Two racks of module 1.25 and 20°, moving 29 mm in opposite directions, must turn a rotary table by 190° through this part, with up to 3.6 N m. Heights count from the actuator's base: the racks' pitch lines run 9.25 mm either side of the axis with teeth centred 18.5 up, the lower bearing (15 x 24 x 5) stands at 3 and the upper (30 x 47 x 9) at 33.5, and the housing leaves 27 mm of width up to 30.5 and 43 mm above that. The table sits on the upper inner ring with its underside at 37, and is held by six M5 screws on a 20 mm circle that reach down to 31.4 and pull with about 29 kN in all, and timed by a 3 mm pin at 11.5 radius, midway between two screws; two 4 mm hoses pass through the middle. The gear space is greased, and 12,000 are made a year.

The travel fixes the gear: 29 mm over 190° is a pitch radius of 8.75 mm, or 14 teeth. Racks at 9.25 mm then call for a profile shift of 0.4, which also avoids undercut.

It is turned from 42CrMo4, a steel that takes induction-hardened teeth and the screws' pull. The teeth are shaped, so they end in a 14.5 mm neck where the cutter runs out. That neck is the thinnest section under torque, and with the 9 mm hollow it sees only about 7 MPa of shear.

The head is the harder part. It is tapped right through and gives the screws 5.1 mm of thread. Its 35 mm flange backs the bearing's ring, and a 26.6 mm boss beneath stiffens it, 0.2 mm clear of the housing. The head's journal is tight in its ring and the foot slides, so the bearings don't strain each other. Both are ground in one holding.

The model, in build123d:

```python
"""Pinion."""

import math
from build123d import *

EDGE = 0.5  # chamfer on outside edges and lead-ins
CENTRING_DEPTH = 3
MODULE, TEETH, SHIFT, PRESSURE_ANGLE, BACKLASH = 1.25, 14, 0.4, 20, 0.05
PITCH = math.pi * MODULE
PITCH_R = MODULE * TEETH / 2
TIP_R = PITCH_R + MODULE * (1 + SHIFT)
ROOT_R = TIP_R - 2.25 * MODULE
LOWER_BEARING, UPPER_BEARING = (15, 24, 5), (30, 47, 9)  # 6802 and 6906: bore, outside, width
UPPER_BEARING_Z = 33.5
FOOT_D, HEAD_D = LOWER_BEARING[0] - 0.01, UPPER_BEARING[0] + 0.006  # journals: the foot slides in its ring (g5), the head is tight (k5)
HOLLOW_D = 9  # for the tool's hoses
FOOT_SHOULDER_D, FOOT_SHOULDER_Z, TEETH_Z = 17.5, 8.2, 10
FLANGE_D, FLANGE_Z, HEAD_TOP = 35, 31, 36.5  # the head is short, which leaves the table a thick web under its screws
BOSS_D, BOSS_Z = 26.6, 29  # under the flange: it stiffens the head against the pull of those screws
NECK_D, TEETH_TOP = 14.5, 25  # the teeth end in a groove for the cutter, short of the boss
RELIEF_W, RELIEF = 1, 0.25  # for the grinding wheel, at both journals' shoulders
TABLE_SCREW = 5
TABLE_SCREWS = 6
TABLE_SCREW_R = 10
TABLE_SCREW_ANGLE = 30
PIN_D = 3
PIN_R = 11.5
PIN_ANGLE = 60
PIN_DEPTH = 4
MOUTH = 0.2  # chamfer at the mouth of a tapped or reamed hole


def polar(r, angle):
    return r * math.cos(math.radians(angle)), r * math.sin(math.radians(angle))


def ring_of(r, count, start=0):
    return [polar(r, start + 360 * k / count) for k in range(count)]


TABLE_HOLES = ring_of(TABLE_SCREW_R, TABLE_SCREWS, TABLE_SCREW_ANGLE)
PIN_AT = polar(PIN_R, PIN_ANGLE)
DOWN = (Align.CENTER, Align.CENTER, Align.MAX)


def top_side(z):
    return Plane.XY.offset(z)


def hole(d, depth, mouth=0.0):
    """Sinks a flat-bottomed hole at the current locations."""
    Cylinder(d / 2, depth, align=DOWN, mode=Mode.SUBTRACT)
    if mouth:
        Cone(d / 2, d / 2 + mouth, mouth, align=DOWN, mode=Mode.SUBTRACT)


def turned(*points):
    """The half section through (radius, z) points, to be revolved about Z."""
    with BuildSketch(Plane.XZ) as section:
        Polygon(*points, align=None)
    return section.sketch


def tooth_gap():
    """The gap between two teeth, about +x: involute flanks down to the base circle, then straight in."""
    pressure = math.radians(PRESSURE_ANGLE)
    base = PITCH_R * math.cos(pressure)
    gap = PITCH / 2 - 2 * SHIFT * MODULE * math.tan(pressure) + BACKLASH

    def flank(r, side):
        roll = math.acos(min(base / r, 1))
        return polar(r, side * math.degrees(gap / 2 / PITCH_R + math.tan(roll) - roll - math.tan(pressure) + pressure))

    radii = [base + (TIP_R - base) * k / 6 for k in range(7)]
    with BuildSketch() as outline:
        with BuildLine():
            for side in (1, -1):
                Line(flank(ROOT_R, side), flank(base, side))
                Spline([flank(r, side) for r in radii])
            ThreePointArc(flank(ROOT_R, 1), (ROOT_R, 0), flank(ROOT_R, -1))
            Polyline(flank(TIP_R, 1), (TIP_R + 2 * MODULE, 0), flank(TIP_R, -1))
        make_face()
    return outline.sketch


foot, head, bore = FOOT_D / 2, HEAD_D / 2, HOLLOW_D / 2
with BuildPart() as pinion:
    revolve(turned(
        (bore, CENTRING_DEPTH + EDGE), (bore + EDGE, CENTRING_DEPTH), (foot - EDGE, CENTRING_DEPTH), (foot, CENTRING_DEPTH + EDGE),
        (foot, FOOT_SHOULDER_Z), (FOOT_SHOULDER_D / 2, FOOT_SHOULDER_Z), (TIP_R, TEETH_Z), (TIP_R, TEETH_TOP), (NECK_D / 2, TEETH_TOP),
        (NECK_D / 2, BOSS_Z), (BOSS_D / 2, BOSS_Z), (BOSS_D / 2, FLANGE_Z), (FLANGE_D / 2, FLANGE_Z), (FLANGE_D / 2, UPPER_BEARING_Z), (head, UPPER_BEARING_Z),
        (head, HEAD_TOP - EDGE), (head - EDGE, HEAD_TOP), (bore + EDGE, HEAD_TOP), (bore, HEAD_TOP - EDGE)), Axis.Z)
    with BuildSketch(Plane.XZ):
        with Locations((foot - RELIEF, FOOT_SHOULDER_Z - RELIEF_W), (head - RELIEF, UPPER_BEARING_Z)):
            Rectangle(2 * RELIEF, RELIEF_W, align=(Align.MIN, Align.MIN))
    revolve(axis=Axis.Z, mode=Mode.SUBTRACT)
    with BuildSketch(top_side(FOOT_SHOULDER_Z)):
        with PolarLocations(0, TEETH, start_angle=180 / TEETH):
            add(tooth_gap())
    extrude(amount=TEETH_TOP - FOOT_SHOULDER_Z, mode=Mode.SUBTRACT)
    with Locations(top_side(HEAD_TOP)):
        with Locations(TABLE_HOLES):
            hole(TABLE_SCREW, HEAD_TOP - BOSS_Z, MOUTH)
        with Locations(PIN_AT):
            hole(PIN_D, PIN_DEPTH, MOUTH)
            hole(PIN_D - 0.2, PIN_DEPTH + 0.6)

result = pinion.part
```
